Job: the red half of a toy car's hinged rear panel. It turns 180° to change cars; facing inward, this half must latch to the chassis. X runs up from the floor, Z outward from the pale half.

Hinge: a 1.5 mm pin at X 16.5, Z 0, in a deck notch 10.0 mm wide. The turned panel must clear the deck's spoiler, 4.1 mm from the hinge plane by the notch and 3.3 mm at the corners. A deck spring at Y 3.3, 1.7 mm from the axis, can yield 0.5 mm and should hold the panel at 90°.

Latch: two chassis springs 12.6 mm apart at X 4.65 to 5.85, noses 11.4 mm apart at Z 1.2, slot floor at Z 3.7, stop above at X 6.25. Beside the springs, chassis ledges run under the panel out to Y ±12.2, their top at X 5.85. Opening force: under 10 N.

Pale half: 1.8 mm sockets, 1.4 mm deep, at X 9, Y ±4.6. 200,000 yearly.

One tab does two jobs: pointing out, it is the child's grip; pointing in, it is the latch. It is 12.2 mm long and reaches 3.65 mm from the joint face, just short of the slot's floor. A waist 0.5 mm deep at each end lets the spring noses drop in, and the pull has to spread each by only 0.4 mm.

The panel hangs on a 9.6 mm tongue. Its shoulders stop 4.7 mm below the hinge axis beside the tongue and 3.7 mm at the edges, so the turned panel lies beyond the spoiler.

One end of the tongue is a cam for the deck's spring: a flat 1.7 mm from the axis for the shut panel, a crest at 2.2 mm, and a flat at 2.1 mm that holds it at 90°.

Everything draws off the joint face, the pin's 1.6 mm half seat included, so plain injection moulding in ABS does it. Two 1.6 mm pegs align the bond.

The part in CadQuery (millimetres):

```python
"""Red tail."""

import math
import cadquery as cq

DECK_Z = 16.5  # height of the hinge axis
TAIL_X = 36.3
SIDE_Y = 14.6
PIN_SEAT = 1.6
LEAD_IN = 0.3
PEG_D = 1.6
PEG_L = 1.2
WALL = 1.5
EDGE_R = 0.3
TALL = 12  # blanks and cutters clear every skin
HALF = 12.4
TONGUE = 9.6
RECESS = 0.3
KNUCKLE_TOP = 2.2
DETENTS = {"side": (21.6, -SIDE_Y, 0), "tail": (TAIL_X, -3.3, 90)}  # the deck's springs in the car's own axes, X rearward: x, y, turn; here only the tail's 3.3 from the middle counts
CAM_REST, CAM_OPEN, CAM_W, CAM_FOOT = 1.7, 2.1, 2.4, 2.6  # the flats, from the axis; twice the cam's reach inward from the spring's middle; the rest flat's run down the neck
SILL = 6.05
TAB_L = 12.2
TAB_OUT = 3.65
TAB_T = 1.35
TAB_R = 1.6
WAIST, WAIST_END = 0.5, 1.9
SILL_FLAT, SILL_SLOPE = 0.9, 0.4  # the sills are bevelled to ride up onto the ledges
LAMP_H = 0.35
TAIL = (
    (4.3, 11.6, 1.0, 1.6, 1.8, 1.8),
    (5.3, 12.2, 1.5, 2.1, 2.2, 2.2),
    (8.0, HALF, 1.9, 2.5, 2.6, 2.6),
    (11.5, HALF, 2.1, 3.0, 3.1, 3.1),
    (13.5, HALF, 1.8, 2.3, 2.3, 2.3),
    (16.3, HALF, 1.5, 2.0, 2.1, 2.1),
    (17.8, HALF, 1.2, 1.6, 1.6, 1.6),
    (18.5, HALF, 0.6, 0.7, 0.7, 0.7),
)
TAIL_SHOULDER = (11.8, 12.9)  # top of the panel beside its neck and at its edge
TAIL_ROOM, TAIL_PEGS = ((7.4, 10.4), (10.6, 10.4), (10.6, 2.4), (13.2, 2.4)), ((9, 4.6), (9, -4.6))
TAIL_LAMP_AT, TAIL_LAMP, PLATE_AT, NUMBER_PLATE = (10.7, 8.3), (1.4, 5.4), 8.6, (2.6, 7.6)


def spline(p):
    """The uniform cubic B-spline steered by control points, drawn through its points at the knots."""
    points = [
        p[0],
        p[1] * (1 / 4) + p[2] * (7 / 12) + p[3] * (1 / 6),
        *((a + b * 4 + c) * (1 / 6) for a, b, c in zip(p[2:-4], p[3:-3], p[4:-2])),
        p[-2] * (1 / 4) + p[-3] * (7 / 12) + p[-4] * (1 / 6),
        p[-1],
    ]
    return cq.Edge.makeSpline(
        points,
        tangents=[(p[1] - p[0]) * 3, (p[-1] - p[-2]) * 3],
        parameters=[float(i) for i in range(len(points))],
        scale=False,
    )


def skirted(line, way):
    """A line of control points with both ends turned down through the joint face, with draft."""
    def turned_down(p, out):
        foot = cq.Vector(p.x, p.y, min(p.z, 0))
        return [p - out * (max(p.z, 0) * math.tan(math.radians(3))), foot - cq.Vector(0, 0, 0.6), foot - cq.Vector(0, 0, 2.6) + out * 0.2]
    return turned_down(line[0], way * -1)[::-1] + line[1:-1] + turned_down(line[-1], way)


def skin(net, wall=0):
    """A smooth loft over the joint face, steered by a net of points. With wall: the ceiling of the room inside it."""
    rows = [skirted([cq.Vector(x, y, z - wall) for x, y, z in row], cq.Vector(0, 1, 0)) for row in net]
    rails = [skirted(list(rail), cq.Vector(1, 0, 0)) for rail in zip(*rows)]
    for _ in range(2):
        rails = [[r[0], *(p for a, b, c in zip(r, r[1:], r[2:]) for p in ((a + b) * 0.5, (a + b * 6 + c) * 0.125)), (r[-2] + r[-1]) * 0.5, r[-1]] for r in rails]
    wires = [cq.Wire.assembleEdges([spline(list(row))]) for row in zip(*rails)]
    return cq.Workplane(obj=cq.Solid.makeLoft(wires)).faces("%BSPLINE").val()


def parted(blanks, surface, lift=0):
    """What of some tall blanks lies under a surface, and what lies over it."""
    tool = surface.moved(cq.Location(cq.Vector(0, 0, lift)))
    parts = cq.Compound.makeCompound(blanks.solids().vals()).split(tool).Solids()
    tall = [max(v.Center().z for v in s.Vertices()) > TALL - 0.1 for s in parts]
    return [s for s, t in zip(parts, tall) if not t], [s for s, t in zip(parts, tall) if t]


def rounded(solid, radius):
    """Rounds the edges where cuts break into the sculpted face."""
    face = max((f for f in solid.Faces() if f.geomType() == "BSPLINE"), key=lambda f: f.Area())
    return solid.fillet(radius, [edge for edge in face.Edges() if edge.positionAt(0.5).z > 0.01])


def across(half):
    return [(x, -y, z) for x, y, z in half[:-1]] + half[::-1]


def end_net(rows):
    return [across([(x, half, edge), (x, half - 1, (edge + cheek) / 2 + 0.1), (x, 0.76 * half, cheek), (x, 0.48 * half, inner), (x, 0.24 * half, crown), (x, 0, crown)])
            for x, half, edge, cheek, inner, crown in rows]


def rounded_block(x, y, size, radius, low):
    return cq.Workplane(origin=(x, y, low)).rect(*size).extrude(TALL - low).edges("|Z").fillet(radius)


def sculpted(surface):
    """The body between the joint face and a surface, less the shoulders beside the neck."""
    shoulders = (
        cq.Workplane(origin=(0, 0, -1))
        .polyline([(TAIL_SHOULDER[0], TONGUE / 2), (DECK_Z + 4, TONGUE / 2), (DECK_Z + 4, HALF + 1), (TAIL_SHOULDER[1], HALF + 1)])
        .close()
        .extrude(TALL + 1)
        .mirror("XZ", union=True)
    )
    blank = cq.Workplane().box(120, 80, TALL, centered=(True, True, False)).cut(shoulders)
    return rounded(parted(blank, surface)[0][0], EDGE_R)


def room(ceiling):
    """The hollow of a shell, open to the joint face, with posts left standing in it."""
    outline = [(x, -y) for x, y in TAIL_ROOM] + list(TAIL_ROOM[::-1])
    plan = cq.Sketch().polygon([*outline, outline[0]]).vertices().fillet(0.4)
    posts = cq.Workplane(origin=(0, 0, -1)).pushPoints(TAIL_PEGS).circle(PEG_D / 2).extrude(14)
    walls = cq.Workplane().placeSketch(plan).extrude(TALL, taper=1).cut(posts)
    return parted(walls, ceiling)[0]


def pegs(places, length=PEG_L):
    """Pegs that reach below the joint face, with a lead-in."""
    return (
        cq.Workplane(origin=(0, 0, -length))
        .pushPoints(places)
        .circle(PEG_D / 2)
        .extrude(length)
        .faces("<Z")
        .edges()
        .chamfer(LEAD_IN)
    )


def tab():
    """A finger grip when it points out, a catch when it points in. It lies along Y, under the sill."""
    half, foot = TAB_L / 2, SILL - TAB_T
    edge = [(half - WAIST, 0), (half - WAIST, WAIST_END - WAIST), (half, WAIST_END), (half, TAB_OUT)]
    section = (
        cq.Workplane("XZ")
        .polyline([(foot, 0), (SILL, 0), (SILL, WAIST_END), (SILL - 0.1, TAB_OUT), (foot + 0.15, TAB_OUT)])
        .close()
        .extrude(TAB_L, both=True)
        .edges("|Y and >Z")
        .fillet(0.35)
    )
    return (
        cq.Workplane("YZ", origin=(foot, 0, 0))
        .polyline([*edge, *((-y, z) for y, z in reversed(edge))])
        .close()
        .extrude(TAB_T)
        .edges("|X and >Z")
        .fillet(TAB_R)
        .intersect(section)
    )


def sill_bevels():
    """The lead-in along the sill, on both sides of the tab."""
    return (
        cq.Workplane("XZ", origin=(0, -TAB_L / 2 - 0.1, 0))
        .polyline([(SILL - SILL_SLOPE, SILL_FLAT - 1), (SILL + 2 * SILL_SLOPE, SILL_FLAT + 2), (SILL - SILL_SLOPE, SILL_FLAT + 2)])
        .close()
        .extrude(15)
        .mirror("XZ", union=True)
    )


def tail_seat():
    """Room for a pin across the joint face."""
    return cq.Workplane("XZ", origin=(DECK_Z, 0, 0)).circle(PIN_SEAT / 2).extrude((TONGUE + 1) / 2, both=True)


def tail_cam():
    """Half of the cam at one end of the tongue, and the room that is cut for it."""
    start = abs(DETENTS["tail"][1]) - CAM_W / 2
    width = TONGUE / 2 - start
    corner = cq.Workplane(origin=(DECK_Z - CAM_FOOT, start, 0))
    cam = (
        cq.Workplane("XZ", origin=(DECK_Z, start, 0))
        .circle(KNUCKLE_TOP)
        .extrude(-width)
        .union(corner.box(CAM_FOOT, width, CAM_REST, centered=False))
        .intersect(corner.box(CAM_FOOT + CAM_OPEN, width, CAM_REST, centered=False))
    )
    cam_room = cq.Workplane(origin=(DECK_Z - CAM_FOOT, start, -1)).box(CAM_FOOT + 4, SIDE_Y - start, TALL + 1, centered=False)
    return cam, cam_room


outside = skin(end_net(TAIL))
cam, cam_room = tail_cam()

# Round-edged lamps that stand evenly proud of the sculpted body
lamp_blanks = rounded_block(*TAIL_LAMP_AT, TAIL_LAMP, 0.5, 0).mirror("XZ", union=True)
lamps = [rounded(pad, 0.75 * LAMP_H) for pad in parted(lamp_blanks, outside, LAMP_H)[0]]

# The recess of even depth for the number plate
plate = parted(rounded_block(PLATE_AT, 0, NUMBER_PLATE, 0.4, -1), outside, -RECESS)[1]

# The bumper panel on its neck, with the tab under it
tail = (
    cq.Workplane(obj=sculpted(outside))
    .union(cq.Workplane().newObject(lamps))
    .cut(cq.Workplane().box(2 * SILL, 2 * SIDE_Y, 4, centered=(True, True, False)))
    .cut(sill_bevels())
    .cut(cq.Workplane().newObject(room(skin(end_net(TAIL), WALL))))
    .cut(cq.Workplane().newObject(plate))
    .union(tab())
    .cut(cam_room)
    .union(cam)
    .cut(tail_seat())
    .union(pegs(TAIL_PEGS))
)

result = tail
```
